The rotor core of a ten-pole motor is a 72 mm long stack of these sheets. It carries the magnets and passes their torque to the shaft.

- Shaft: seat 32.04 mm across, with one keyway 5 mm wide and 2.3 mm deep.
- Magnets: two rows of ten, each row 36 mm long. The magnets are glued on at radius 36.75 mm, span 33.8 degrees each and are 1.2 mm thick at their edges. They must be placed without a gauge.
- The two rows must be offset by 3 degrees, against cogging.
- Peak torque 28.7 N m, speed up to 4,000 rpm.
- 144 go into a motor, so 2,880,000 are needed each year. The price allows one tool.

One stamping has to make both rows. Its key tab stands 1.5 degrees off a magnet's centre. The first half of the stack goes on one way and the second half turned over, which puts the rows 3 degrees apart.

The sheet is 0.5 mm M400-50A with bonding varnish, blanked in a progressive die and baked into two packs of 72. The outside is 73.5 mm, the magnets' inner face. Ten ribs, 1.2 mm wide and 0.8 mm high, fill most of the 1.4 mm between neighbouring magnets and place them. They stay below the 1.2 mm magnet edges, so a band can lie on the magnets alone.

The bore is 32.1 mm, which slips over the seat with 0.06 mm of play. The tab is 4.94 mm wide and reaches 2 mm in. At peak torque its flank carries about 1,900 N over 1.4 x 72 mm, between its rounded corners and the keyway's edge, or 19 MPa. Ten 3 mm holes lie on a 44 mm circle.

The model, in CadQuery:

```python
"""Rotor lamination."""

import math
import cadquery as cq

SHEET = 0.5
POLES = 10
CORE_D = 73.5
SKEW = 3
RIB_W = 1.2
RIB_H = 0.8
CORE_SEAT_D, CORE_KEY_W, CORE_KEY_DEEP = 32, 5, 2
CORE_HOLE_D, CORE_HOLE_PCD = 3, 44
RING_PRESS = 0.04


def polar(r, degrees):
    return r * math.cos(math.radians(degrees)), r * math.sin(math.radians(degrees))


POLE_ANGLES = [360 * k / POLES + SKEW / 2 for k in range(POLES)]     # from the key; the second stack is turned over
CORE_HOLES = [polar(CORE_HOLE_PCD / 2, 90 + angle + 180 / POLES) for angle in POLE_ANGLES]


def rounded_plate(length, width, radius):
    return (
        cq.Workplane("XY")
        .box(length, width, SHEET, centered=(True, True, False))
        .edges("|Z")
        .fillet(radius)
    )


def rotor_lamination():
    """Ribs locate the magnets; the key tab stands half the skew off a pole."""
    rib = rounded_plate(2 * RIB_H, RIB_W, 0.3).val()
    ribs = (
        cq.Workplane("XY")
        .polarArray(CORE_D / 2, 90 + POLE_ANGLES[0] + 180 / POLES, 360, POLES)
        .eachpoint(lambda loc: rib.moved(loc))
    )
    key = rounded_plate(CORE_KEY_W - 0.06, 2 * CORE_KEY_DEEP, 0.4).translate((0, CORE_SEAT_D / 2, 0))
    return (
        cq.Workplane("XY")
        .circle(CORE_D / 2)
        .circle((CORE_SEAT_D + RING_PRESS + 0.06) / 2)
        .extrude(SHEET)
        .union(ribs)
        .union(key)
        .pushPoints(CORE_HOLES)
        .circle(CORE_HOLE_D / 2)
        .cutThruAll()
    )


result = rotor_lamination()
```
